A robot joint's electronics need a lid that also supports the end of a slow central tube. Millimetres, z forward from the lid's flat rear face. It may stand 5 proud near the axis.
- Housing: 90 across, face at z 10.5, recess 87.6 x 1.6. Four M2 threads on 83.5 from 45°.
- Bearing 15 x 21 x 4 on the tube's nose, z -1.6 to 2.4. The housings may put it up to 0.07 off centre, and the tube must not be bent. A 12 bore stays clear.
- Drive board: 82 across, with a notch of radius 4.25 around each of the lid's screws, rear face at z 4.5, parts up to 2.1 high.
- Six MOSFETs in a row 36.4 x 6 at y 21, tops at z 3.5, shed their heat here through a soft pad 1.5 thick.
- Connectors fill x 26.6 to 36.9, y -13.7 to 5.6, and are plugged in from outside. A lamp, 2.5 across, is at x 31.75, y -16.1.
- Indoor use, 1,500 a year.

The lid has to find its centre on the bearing, not on the housing. I turn its spigot to 87.4 mm, which lets it shift 0.1 mm to any side in the recess, against the 0.07 mm it must follow. The screw heads have 4.3 mm counterbores, so they still seat when the cover sits off centre.

Aluminium 6061-T6, turned, milled and anodised, leads the heat away. Spigot and bearing seat come from one chucking. The floor is 1.5 mm thick. Since the bearing is deeper than that, a conical boss 3 mm high holds its rear part and a 24 mm hub inside the rest.

A land of 38 x 7 mm rises to z 2.4 over the MOSFETs and squeezes the pad to 1.1 mm. The room for the board is milled to 84 mm, around four lobes that carry the screws. One 11 x 20 mm window serves all the connectors.

The part in OpenSCAD (millimetres):

```openscad
// Rear cover.

$fn = 96;
FINE = 360;  // facets of the large turned diameters
eps = 0.01;

BODY_D = 90;
COVER_L = 10.5;
// chamfers: seams, lead-ins, outer rims
SEAM = 0.2;
LEAD = 0.3;
RIM = 0.5;
SCREW_CLEAR = 2.4;  // M2, ISO 273 medium

function polar(r, angle) = [r * cos(angle), r * sin(angle)];
function bolt_circle(d, count, first = 0) =
    [for (k = [0 : count - 1]) polar(d / 2, first + k * 360 / count)];

THIN_BEARING = [15, 21, 4];  // 6702
THIN_SEAT_D = THIN_BEARING[1] - 0.01;  // a light press
BOSS_H = 3;
BOSS_TOP_D = 25.5;
BOSS_BASE_D = 31.5;
COVER_BORE = 13;
COVER_LIP = 1;
COVER_FLOOR = 1.5;
COVER_SPIGOT_D = 87.6;
COVER_SPIGOT_L = 1.5;
COVER_ROOM_D = 84;
COVER_TURNED_D = 75;
COVER_HUB_D = 24;
LOBE_R = 3.25;
LOBE_BLEND = 3;
Z_REAR_BEARING = -1.6;
Z_LAND = Z_REAR_BEARING + THIN_BEARING[2];  // top of the hub and of the heat land
COVER_PLAY = 0.2;
LAND_SIZE = [38, 7];
LAND_R = 2;
COVER_SCREWS = bolt_circle(83.5, 4, 45);
COVER_SINK = 2.2;
// the heads have more room than the shanks, so they seat wherever the cover centres itself
COVER_SINK_D = 4.3;
COVER_SINK_EDGE = 0.1;
PORT_X = 31.75;  // plugs, sockets and lamp stand on one line
WINDOW_AT = [PORT_X, -4];
WINDOW_SIZE = [11, 20];
WINDOW_R = 0.8;
LAMP_AT = [PORT_X, -16.1];
LAMP_D = 2.5;

// Turned corners from rear to front: diameter, z and, where there is one, chamfer
COVER_OUTSIDE = [
    [BOSS_TOP_D, -BOSS_H],
    [BOSS_BASE_D, 0],
    [BODY_D, 0, RIM],
    [BODY_D, COVER_L, SEAM],
    [COVER_SPIGOT_D - COVER_PLAY, COVER_L],
    [COVER_SPIGOT_D - COVER_PLAY, COVER_L + COVER_SPIGOT_L, LEAD]
];
COVER_INSIDE = [
    [COVER_BORE, -BOSS_H, SEAM],
    [COVER_BORE, COVER_LIP - BOSS_H],
    [19, COVER_LIP - BOSS_H],
    [19, Z_REAR_BEARING],
    [THIN_SEAT_D, Z_REAR_BEARING],
    [THIN_SEAT_D, Z_LAND, LEAD],
    [COVER_TURNED_D, Z_LAND],
    [COVER_TURNED_D, COVER_L + COVER_SPIGOT_L]
];
FET_Y = 21;

function reversed(list) = [for (i = [len(list) - 1 : -1 : 0]) list[i]];
function corner(p) = [p[0] / 2, p[1]];

// The corners of a turned section with their chamfers cut.
function cut_corners(ring) = let (n = len(ring)) [
    for (k = [0 : n - 1])
        let (p = ring[k], a = corner(p))
        each len(p) < 3
            ? [a]
            : [for (q = [ring[(k + n - 1) % n], ring[(k + 1) % n]])
                let (b = corner(q)) a + (b - a) * p[2] / norm(b - a)]
];

// The sketch that a turned piece is revolved from.
module section(outside, inside) {
    polygon(cut_corners(concat(outside, reversed(inside))));
}

module rounded_rectangle(size, r) {
    offset(r = r)
        square([size[0] - 2 * r, size[1] - 2 * r], center = true);
}

// Holes from the rear face, with an optional chamfer at their mouth.
module bore_at(places, d, depth, edge = 0) {
    for (p = places)
        translate([p[0], p[1], -eps]) {
            cylinder(d = d, h = depth + eps);
            if (edge > 0)
                cylinder(r1 = d / 2 + edge + eps, r2 = d / 2, h = edge + eps);
        }
}

module cover_room() {
    offset(r = LOBE_BLEND)
        offset(delta = -LOBE_BLEND)
            difference() {
                circle(d = COVER_ROOM_D, $fn = FINE);
                for (p = COVER_SCREWS)
                    translate(p) circle(LOBE_R);
            }
}

// The bearing hub, and the land that takes the MOSFETs' heat.
module cover_islands() {
    circle(d = COVER_HUB_D);
    translate([0, FET_Y])
        rounded_rectangle(LAND_SIZE, LAND_R);
}

module window_prism(r1, r2, h) {
    hull()
        for (x = [-1, 1], y = [-1, 1])
            translate([WINDOW_AT[0] + x * (WINDOW_SIZE[0] / 2 - WINDOW_R),
                       WINDOW_AT[1] + y * (WINDOW_SIZE[1] / 2 - WINDOW_R), -eps])
                cylinder(r1 = r1, r2 = r2, h = h + eps);
}

module window() {
    window_prism(WINDOW_R, WINDOW_R, COVER_FLOOR + eps);
    window_prism(WINDOW_R + SEAM + eps, WINDOW_R, SEAM);
}

module cover() {
    difference() {
        rotate_extrude($fn = FINE)
            section(COVER_OUTSIDE, COVER_INSIDE);

        translate([0, 0, Z_LAND])
            linear_extrude(COVER_L)
                cover_room();
        translate([0, 0, COVER_FLOOR])
            linear_extrude(Z_LAND - COVER_FLOOR + eps)
                difference() {
                    cover_room();
                    cover_islands();
                }

        window();
        bore_at([LAMP_AT], LAMP_D, COVER_FLOOR + eps, SEAM);

        bore_at(COVER_SCREWS, SCREW_CLEAR, COVER_L + COVER_SPIGOT_L + eps);
        bore_at(COVER_SCREWS, COVER_SINK_D, COVER_SINK, COVER_SINK_EDGE);
    }
}

cover();
```
